This part links a vacuum flange to a thin metal bellows. All depths are from the flange's mating face.

- Flange: 52.5 mm bore, open from 1.2 mm to the back face at 17.5 mm, with a free-standing lip 0.6 mm thick round its front edge.
- Bellows: a straight 316L cuff, 57.3 mm outside and 0.135 mm thick, which can be rolled out to about 58.2 mm at its edge. The edge lies at 29.75 mm, and the cuff is straight to 32.5 mm.
- Spanners: 20 mm heads on nuts on a 92.2 mm circle, so stay within 72 mm.

Both joints must be vacuum-tight and made from inside, through the flange. Keep 50 mm clear. The pull is up to 500 N, with bakes at 250 °C. We build 400 a year.

One end has to suit a flange and the other a foil, so the wall changes along the part. It is turned from 304L.

A 52.4 mm spigot slips into the flange and ends flush at 1.2 mm. With a 50.8 mm bore its wall is 0.8 mm, close to the flange's lip, so the two edges melt together. A shoulder at 63.5 mm bears on the flange's back and sets the height; spanner heads clear it by over 4 mm.

The other end thins to a lip 59 mm outside. The cuff enters a 57.4 mm seat with a lead-in chamfer, then flares onto a cone that opens to 58.2 mm. There the lip is 0.4 mm thick, about three foils, so the foil isn't burnt away before the lip melts. Behind the cone the bore stays at 58.2 mm as far as a ledge 25 mm from the mating face. A laser beam coming through the flange at about 50° to the axis clears that ledge and reaches the cuff's edge.

The model, in build123d:

```python
"""End tube."""

from build123d import *

LENGTH = 122.5  # of the whole coupling, between its two flanges' mating faces, bellows free
EDGE_BREAK = 0.2
SLIP = 0.1  # play of a spigot in the seat that it is welded into
FLANGE_T = 17.5
FLOOR_DEPTH = 1.2
FIXED_BORE = 52.5
BELLOWS_ID = 57
PITCH = 8.6
FOLDS = 7
PLY = 0.15
FORMED_L, TRIM = (FOLDS + 1) * PITCH, 2.9  # a spare half fold is trimmed off each end, and its root is left as a straight cuff
BELLOWS_Z = (LENGTH - FORMED_L) / 2
CUFF_Z = BELLOWS_Z + TRIM  # from a mating face to the cuff's welded edge
TUBE_D, TUBE_BORE = 63.5, 50.8
SEAT_D, SEAT_L, SEAT_CHAMFER = BELLOWS_ID + 2 * PLY + SLIP, 1.6, 0.3
FLARE_D, FLARE_L = SEAT_D + 0.8, 1
LIP_D, LIP_L = FLARE_D + 0.8, 4  # three foils thick at the weld
SEAT = [(SEAT_D / 2 + SEAT_CHAMFER, 0), (SEAT_D / 2, -SEAT_CHAMFER), (SEAT_D / 2, -SEAT_L), (FLARE_D / 2, -SEAT_L - FLARE_L)]
LIP_Z = CUFF_Z + FLARE_L + SEAT_L  # from a mating face to the lip's end
LEDGE_Z = 25
LEDGE_DEPTH = LIP_Z - LEDGE_Z
LIP = [(FLARE_D / 2, -LEDGE_DEPTH), *reversed(SEAT), (LIP_D / 2, 0), (LIP_D / 2, -LIP_L)]  # its end is z = 0 and looks up
TUBE_STEPS = [(TUBE_D, LIP_Z - FLANGE_T), (FIXED_BORE - SLIP, LIP_Z - FLOOR_DEPTH)]  # diameter, depth at which it ends


def stepped(depth, steps, bore):
    """The points (r, z) of a stepped neck, from the depth at which it starts round to the end of its bore."""
    points = []
    for d, end in steps:
        points += [(d / 2, -depth), (d / 2, -end)]
        depth = end
    return [*points, (bore / 2, -depth)]


def corner(section, point):
    return section.vertices().sort_by_distance(point)[0]


outside, ledge = stepped(LIP_L, TUBE_STEPS, TUBE_BORE), (TUBE_BORE / 2, -LEDGE_DEPTH)
with BuildPart() as tube:
    with BuildSketch(Plane.XZ) as section:
        Polygon(*LIP, *outside, ledge, align=None)
        chamfer([corner(section, point) for point in (outside[0], outside[1], outside[-1], ledge)], EDGE_BREAK)
    revolve(axis=Axis.Z)

result = tube.part
```
